A servo rotor turning at 4000 rpm has to be balanced at both ends without drilling its magnets. Design one plate that serves either end, 24,000 a year.

It fits a 23.04 mm steel shaft seat and goes on from the rear. There it lies against a steel core measuring 35.4 mm across its flats, with magnets outside that up to a 41.4 mm circle. The front plate's other face lies against a 27.5 mm collar on the shaft. Balancing putty must be held in small amounts at any angle and must not fly off. The finished rotor is put in through a 43.2 mm bore. Each plate may take 3 mm of length. The rotor reaches 140 °C, and the plate must still be tight then. It touches the magnets' ends at the front and lies 0.4 mm off them at the rear, so it must not short-circuit their field.

A steel plate would lead the field across the magnets' ends, so the plate is brass. C260 stamps cleanly at 2.5 mm, and the bore is then reamed, because a punched edge is no press fit.

Brass outgrows steel. On 23 mm and a 120 K rise that is about 0.023 mm. The bore is therefore 22.97 mm, which gives 0.07 mm of grip when cold and leaves most of it when hot. A chamfer on one face leads the plate onto the shaft.

The outside matches the magnets' 41.4 mm circle and passes the 43.2 mm bore with 0.9 mm all round.

Ten holes of 3 mm lie on a 16 mm radius. They start at 14.5 mm, outside the collar's 13.75 mm radius, so they stay open for the putty. They end at 17.5 mm, inside the core's 17.7 mm flats, so the core closes them behind. Each is a small cup whose outer wall holds the putty against the spin.

Alone, the cups hold too little. One takes 17.7 mm³, which is 0.035 g of putty at 2 g/cm³ or 0.57 g mm, and five full neighbours together correct only 1.8 g mm. One 6.7 g magnet that is 0.1 g too heavy, at 19 mm, already puts in 1.9 g mm. The drawing therefore also allows brass to be milled away on the heavy side when the rotor is balanced, in flat-bottomed pockets 3 mm wide and 2 mm deep, midway between the cups. Each pocket takes out 0.12 g, or 1.9 g mm, and five neighbours 6.2 g mm, without touching core or magnets. The putty then does the fine trim. Each rotor needs its own pockets, so the plate is made with the cups only, and the model carries the pockets as a note.

The milling is done before the bearings go on, since they would bar the cutter's way. At the front the cutter stands 16 mm out of a 10 mm bar, and so passes the collar by 0.75 mm and the shaft's 20 mm bearing seat by 1 mm.

The part in build123d (millimetres):

```python
"""Balancing plate. Its holes take the balancing putty."""

from build123d import *

LEAD_IN = 0.5
CORE_BORE = 23
MAGNET_OD = 41.4
PLATE_T, BALANCE_R, BALANCE_D, BALANCE_HOLES = 2.5, 16, 3, 10
PLATE_BORE = CORE_BORE - 0.03  # tighter than the core, since brass outgrows the hot shaft; the front plate is shrunk on

with BuildPart() as plate:
    Cylinder(MAGNET_OD / 2, PLATE_T, align=(Align.CENTER, Align.CENTER, Align.MIN))
    with Locations((0, 0, PLATE_T)):
        CounterSinkHole(PLATE_BORE / 2, CORE_BORE / 2 + LEAD_IN, counter_sink_angle=90)
    # For the drawing: at balancing, pockets 3 wide and 2 deep may be milled into the open face, midway between these holes
    with PolarLocations(BALANCE_R, BALANCE_HOLES):
        Hole(BALANCE_D / 2)

result = plate.part
```
